- Passes torque between a robot joint's gear and the neighbouring link: one side is screwed to the gear, the other clamped to the link.
- Datum: the joint plane with the link; plus is toward the gear.
- Gear face at +13.5 mm, 85 mm across; twelve M4 on a 74 mm circle
- Motor shaft's bearing, 37 mm outside, from +6.5 to +13.5 mm, with a 1 mm spring washer under it
- Seal for a 90 mm shaft, from +8 to +15 mm; its lip runs here
- Cable tube, 20 mm outside and 16 mm inside, turns with this piece and must stay true to it.
- Link: 93 mm flange, 79 mm bore, eighteen tooth hollows with 30° flanks, one wider with a 4 × 4.8 mm slot. A V-clamp with 30° faces grips both flanges.
- 125 N m steady, 150 N m peak, 215 N m when the joint's brake slips; 18,000 a year

Teeth, clamp faces and a seal track on one light piece call for strong aluminium: 7075-T6, turned, with the teeth milled, then hard anodised so that the lip doesn't wear it.

The eighteen teeth bear on their flanks only. A lug 3.6 mm wide on the wide tooth enters the slot, and keeps the flanges apart if they are turned wrongly.

The M4 heads sit in a ring pocket 11.5 mm deep, over a 6.5 mm web against the gear. On the gear's side a 6 mm rim centres on the 85 mm face. Its outside starts with a 30° cone, 86.4 mm across at the tip, so that the seal's lip slides on without folding.

The tube is shrunk 12 mm deep into a central boss, with 13 mm of wall round the first 10 mm and 4 mm round the rest, and stops on a ledge. Its seat and the bearing's are turned together, which keeps them in line.

The model, in build123d:

```python
"""Large output flange. The gear is toward +z; the joint plane with the link, the brief's datum, is at z = -69.5."""

import math
from types import SimpleNamespace
from build123d import *

UPPER_ARM_OFFSET = 138
WRIST_LENGTH = 99.7
B6702, B6704, B6705, B6803, B6805, B6806 = (15, 21, 4), (20, 27, 4), (25, 32, 4), (17, 26, 5), (25, 37, 7), (30, 42, 7)
LARGE = SimpleNamespace(
    name="Large", r=58, wall=4, end=-63, port=68.5, port_floor=-25, rim=46, slope=14,
    cap_top=70, cap_r=57.5, cap_edge=8, cap_wall=2.2, bead_r=60.8,
    cap_circle=51.5, cap_post=57, cap_seat=64, cap_posts={45: 12, 135: 25, 225: 25, 315: 12}, cap_ribs={},
    # size 25 strain wave gear
    gear_r=55, gear_circle=51, gear_screws=12, screw=4, hat=3, gear_face=-46, flex_r=31.5,
    spline_r=42.5, spline_face=-56, output_circle=37, output_seat=-62.5, seal=(90, 112, 7), inner_seal=(35, 42, 4),
    # motor and shafts
    stator_r=38, stator_bore=27.5, stack=(-16.5, 3.5), winding=4.5, rotor_bore=20, motor_top=10, deck=14,
    front=B6805, rear=B6806, tail=B6705, shaft_bore=10.75, tube_r=10, tube_bore=8, tube_seat=12, tube_press=0.025, tube_boss=14, nose=-74,
    # brake, encoders and board
    shim=(25, 35), wave=0.45, preload=(31, 36.6, 0.3), lock_grip=4, star_arm=(7, 2.5), star_blend=5,
    pin_at=30, pin_head=10, bush=(5, 8, 8), spring_d=9.2, spring_wire=0.4, code_ring=(28.5, 44.5),
    post_circle=42, dowel_circle=33, board_r=46.5, board_notch=(37, 20), grommet=(14, 10), tie=30,
)
SMALL = SimpleNamespace(
    name="Small", r=38.5, wall=3.5, end=-48.5, port=50.5, port_floor=-24, rim=26, slope=25,
    cap_top=56, cap_r=37.3, cap_edge=7, cap_wall=2, bead_r=40.2,
    cap_circle=31.5, cap_post=49, cap_seat=51, cap_posts={60: 20, 180: 40, 300: 20}, cap_ribs={160: 36, 180: 49},
    # size 14 strain wave gear
    gear_r=35, gear_circle=32, gear_screws=8, screw=3, hat=2.5, gear_face=-39.5, flex_r=17.8,
    spline_r=25, spline_face=-46, output_circle=22, output_seat=-51, seal=(55, 72, 4), inner_seal=(24, 30, 4),
    # motor and shafts
    stator_r=25, stator_bore=17.5, stack=(-17.5, -3.5), winding=4, rotor_bore=13, motor_top=3.5, deck=7,
    front=B6803, rear=B6704, tail=B6702, shaft_bore=6.5, tube_r=6, tube_bore=4.75, tube_seat=7.5, tube_press=0.015, tube_boss=9.5, nose=-57.2,
    # brake, encoders and board
    shim=(17, 24), wave=0.25, preload=(21, 25.6, 0.2), lock_grip=3.2, star_arm=(3.5, 2.2), star_blend=2,
    pin_at=20.5, pin_head=8, bush=(3, 5, 8), spring_d=6.2, spring_wire=0.3, code_ring=(15.5, 29),
    post_circle=29, dowel_circle=21, board_r=33.5, board_notch=(25, 15), grommet=(10, 7), tie=20.5,
)
SEAL_RIM, SEAL_LEAD_IN = 6, (1.8, 3.2)  # the output flange's rim, and its 30 degree cone for the seal's lip
PRELOAD = 1
FLOAT = 0.015
SLIP = 0.02
FOREARM_CLAMP_R = 47
CLAMP_SHOULDER = 6
FLANGE_IN, NECK_IN, BORE_IN = 11.5, 14.5, 18.5  # below the outside radius
FLANGE_FACE, FLANGE_RIM = 0.2, 2.4  # both faces stand back, so that only the teeth's flanks bear
FLANK = math.tan(math.radians(30))
TOOTH_APEX, TOOTH_TIP, KEY_TOOTH = 1.9, 1.4, 3
KEY_LUG = (3.6, 4.5)
TEETH = {LARGE.r: 18, FOREARM_CLAMP_R: 14}
PLUG_R = 34.5
WRIST_SCREWS, WRIST_SCREW_AT, KEY_SCREW = 8, 3.7, 7.5  # the first screw stands out of step, so that a plug fits one way only
WRIST_SCREW_ANGLES = [(k + 0.5) * 360 / WRIST_SCREWS + KEY_SCREW * (k == 0) for k in range(WRIST_SCREWS)]
PLUG_AT = SMALL.port - WRIST_LENGTH
OUTPUT_AT = LARGE.port - UPPER_ARM_OFFSET
PITCH = {3: 0.5, 4: 0.7, 5: 0.8, 6: 1}
DOWN = (Align.CENTER, Align.CENTER, Align.MAX)


def ch(r, z, size=0.4):
    """A chamfered corner of a section."""
    return r, z, chamfer, size


def rd(r, z, radius):
    """A rounded corner of a section."""
    return r, z, fillet, radius


def half_section(corners, plane=Plane.XZ):
    """The sketch of a turned piece, from its corners (radius, place along the axis)."""
    with BuildSketch(plane) as sketch:
        with BuildLine():
            Polyline([c[:2] for c in corners], close=True)
        make_face()
        for r, z, finish, size in (c for c in corners if len(c) > 2):
            finish(sketch.vertices().sort_by_distance((r, z, 0))[0], size)
    return sketch.sketch


def tapped_holes(d, depth):
    """Blind threads at the current locations, drilled 2 deeper."""
    Cylinder(d / 2, depth, align=DOWN, mode=Mode.SUBTRACT)
    Cylinder((d - PITCH[d]) / 2, depth + 2, align=DOWN, mode=Mode.SUBTRACT)


def radial(r, z, angles):
    """Places that look outward from the z axis."""
    return [Rot(0, 0, a) * Pos(r, 0, z) * Rot(0, 90, 0) for a in angles]


def flange_corners(r, at, way, face=FLANGE_FACE):
    """A V-flange from its face to the foot of its neck; the piece lies toward way."""
    root = FLANGE_RIM + (NECK_IN - FLANGE_IN) * FLANK
    corners = [(FLANGE_IN, face), (FLANGE_IN, FLANGE_RIM), (NECK_IN, root), (NECK_IN, CLAMP_SHOULDER)]
    return [(r - depth, at + way * s) for depth, s in corners]


def tooth_ring(r):
    """Radial prisms with 30 degree flanks that point to -z; the wider one, on +x, keys the connection."""
    with BuildPart() as ring:
        for k in range(TEETH[r]):
            flat, half = KEY_TOOTH / 2 * (k == 0), (TOOTH_APEX + FLANGE_FACE) / FLANK
            apex = [(flat, -TOOTH_APEX), (-flat, -TOOTH_APEX)] if flat else [(0, -TOOTH_APEX)]
            with BuildSketch(Plane.YZ.rotated((0, 0, k * 360 / TEETH[r])).offset(r - BORE_IN - 1)):
                Polygon((-half - flat, FLANGE_FACE), *apex[::-1], (half + flat, FLANGE_FACE), align=None)
            extrude(amount=BORE_IN - FLANGE_IN + 2)
    return ring.part


def lug_ring(r, at):
    """The outside of the turned ring that the key's lug is milled from."""
    return [(r - NECK_IN, at - KEY_LUG[1]), (r - NECK_IN, at - TOOTH_TIP)]


def tooth_gaps(r):
    """What is milled from a flange to leave its teeth, and the lug on the key tooth.
    In a wrong hollow the lug holds the flanges 3.6 apart, and the clamp, which takes 2.7, won't go on."""
    inner, outer = r - BORE_IN - 0.5, r - FLANGE_IN + 0.5
    with BuildPart() as gaps:
        revolve(half_section([(inner, FLANGE_FACE), (inner, -TOOTH_TIP), (outer, -TOOTH_TIP), (outer, FLANGE_FACE)]), Axis.Z)
        add(tooth_ring(r), mode=Mode.SUBTRACT)
        with BuildSketch(Plane.XY.offset(-TOOTH_TIP)):
            Circle(outer)
            Circle(inner, mode=Mode.SUBTRACT)
            Rectangle(r, KEY_LUG[0], align=(Align.MIN, Align.CENTER), mode=Mode.SUBTRACT)
        extrude(amount=-KEY_LUG[1])
    return gaps.part


def output_pocket(m):
    """Radii of the ring pocket that takes the heads of the output screws."""
    return m.front[1] / 2 + 4.5, m.output_circle + 4


def tube_socket(m):
    """Mouth and floor of the cable tube's seat in the output flange, and the end of its boss."""
    mouth = m.spline_face - m.front[2] - PRELOAD
    return mouth, mouth - m.tube_seat, mouth - m.tube_seat - 1


m = LARGE

hub, seat, top = m.seal[0] / 2, m.front[1] / 2 + FLOAT, m.spline_face + SEAL_RIM
floor, tube_end, boss = tube_socket(m)
if m is LARGE:
    inner, outer = output_pocket(m)
    outside = [*lug_ring(m.r, OUTPUT_AT), *flange_corners(m.r, OUTPUT_AT, 1, -TOOTH_TIP), (hub, OUTPUT_AT + CLAMP_SHOULDER)]
else:
    outside = [ch(PLUG_R - SLIP, m.nose, 0.6), (PLUG_R - SLIP, PLUG_AT), (hub, PLUG_AT)]
with BuildPart() as flange:
    revolve(half_section([
        ch(m.tube_bore, boss, 0.6), ch(m.tube_boss, boss), (m.tube_boss, m.nose), *outside,
        rd(hub, top - SEAL_LEAD_IN[1], 1), (hub - SEAL_LEAD_IN[0], top), ch(m.spline_r + SLIP, top, 0.3), (m.spline_r + SLIP, m.spline_face),
        ch(seat, m.spline_face), (seat, floor), ch(m.tube_r, floor), (m.tube_r, tube_end), (m.tube_bore, tube_end)]), Axis.Z)
    with Locations((0, 0, m.output_seat)), PolarLocations(m.output_circle, m.gear_screws):
        Hole(m.screw / 2 + (0.25 if m is LARGE else 0.2), 7)
        if m is SMALL:
            Cylinder(3, 10, align=DOWN, mode=Mode.SUBTRACT)
    if m is LARGE:
        revolve(half_section([(inner, m.nose), (outer, m.nose), (outer, m.output_seat), (inner, m.output_seat)]), Axis.Z, mode=Mode.SUBTRACT)
        add(Pos(0, 0, OUTPUT_AT) * tooth_gaps(m.r), mode=Mode.SUBTRACT)
    else:
        with Locations(radial(PLUG_R, PLUG_AT - WRIST_SCREW_AT, WRIST_SCREW_ANGLES)):
            tapped_holes(3, 6.5)

result = flange.part
```
